We need 800,000 small holders a year, each carrying the ceramic ferrule of a sprung fibre plug. X is measured back from the plug's nose.

The ferrule is 1.249 mm across, and its rear end lies at X 4.6. It must never work loose, and epoxy is injected behind it. A fibre in a 0.9 mm buffer is fed in blind from the rear.

In front, the holder rests in a 30° half-angle cone, 2.19 across at its front edge, X 3.4, which opens into a hexagonal seat 2.9 across flats. It must not turn there, yet float at least 0.11 a side when pushed back. A spring, 1.6 inside and 2.3 outside, pushes on it at X 5.3 with up to 6.6 N. After 1.3 mm of travel it must stop on a rim with a 2.45 bore. A plastic tube that shrinks from 1.5 to 1.2 bore is to grip its tail from X 7 back.

A hexagon of 2.65 mm across flats gives 0.125 mm of float a side in the 2.9 mm seat, can't turn, and overlaps the 2.45 mm stop rim. Its front is a matching cone, which centres it at rest.

Turning this from bar would cut most of the metal away round the thin tail. I have it cold-headed from brass wire, pierced and nickel-plated; nothing is undercut along the axis.

The ferrule's seat is 1.22 mm before plating, so the ferrule presses in tight, and ductile brass stretches without cracking. A small lead-in starts it straight, and it bottoms on a shoulder where the bore drops to 0.95 mm for the buffer.

Behind the flange, a 1.5 mm spigot guides the spring. The tail steps to 1.4 mm from X 7 to 9, under the shrunk tube. A 90° funnel, 1.25 mm wide at the end, leads the fibre in.

CAD program (OpenSCAD, mm):

```openscad
// Barrel. The ferrule's seat has a lead-in, and a funnel leads the fibre from the guide tube into the bore.

$fn = 96;
eps = 0.01;

FERRULE_L = 6.4;
FERRULE_OUT = 4.95;
CATCH = 8.6;
TIP = CATCH - 10.4;
BARREL_X = TIP + FERRULE_OUT;
FERRULE_END = TIP + FERRULE_L;
BARREL_FACE = 1.9;
CONE = 30;
HEX = 2.65;
FLANGE_END = 5.3;
SPIGOT_D = 1.5;
SPIGOT_END = 7;
TAIL_D = 1.4;
BARREL_END = 9;
FUNNEL_D = 1.25;
FERRULE_SEAT = 1.22;
BUFFER_BORE = 0.95;

// A solid of revolution about X, from [x, diameter] points.
module turned(outline) {
    rotate([90, 0, 90])
        rotate_extrude()
            polygon([for (p = outline) [p[1] / 2, p[0]]]);
}

// The point [x, diameter] on the cone that barrel and seat share.
function cone(diameter) = [BARREL_X + (diameter - BARREL_FACE) / 2 / tan(CONE), diameter];

// A hexagon behind the cone: the barrel's flange, or its seat.
module flange(across_flats, end) {
    clear = 1.2 * across_flats;
    intersection() {
        rotate([90, 0, 90])
            linear_extrude(end + eps)
                circle(d = across_flats / cos(30), $fn = 6);
        turned([[BARREL_X, 0], cone(BARREL_FACE), cone(clear), [end, clear], [end, 0]]);
    }
}

BARREL_TAIL = [
    [FLANGE_END - eps, SPIGOT_D],
    [SPIGOT_END, SPIGOT_D],
    [SPIGOT_END, TAIL_D],
    [BARREL_END, TAIL_D]
];
BARREL_SEAT = [
    [FERRULE_END, FERRULE_SEAT],
    [BARREL_X + 0.15, FERRULE_SEAT],
    [BARREL_X, FERRULE_SEAT + 0.1],
    [BARREL_X - eps, FERRULE_SEAT + 0.1]
];
BARREL_BORE = [
    [BARREL_X - eps, BUFFER_BORE],
    [BARREL_END - (FUNNEL_D - BUFFER_BORE) / 2, BUFFER_BORE],
    [BARREL_END, FUNNEL_D],
    [BARREL_END + eps, FUNNEL_D]
];

module barrel() {
    difference() {
        union() {
            flange(HEX, FLANGE_END);
            turned([[FLANGE_END - eps, 0], each BARREL_TAIL, [BARREL_END, 0]]);
        }
        turned([[BARREL_X - eps, 0], each BARREL_BORE, [BARREL_END + eps, 0]]);
        turned([[FERRULE_END, 0], each BARREL_SEAT, [BARREL_X - eps, 0]]);
    }
}

barrel();
```
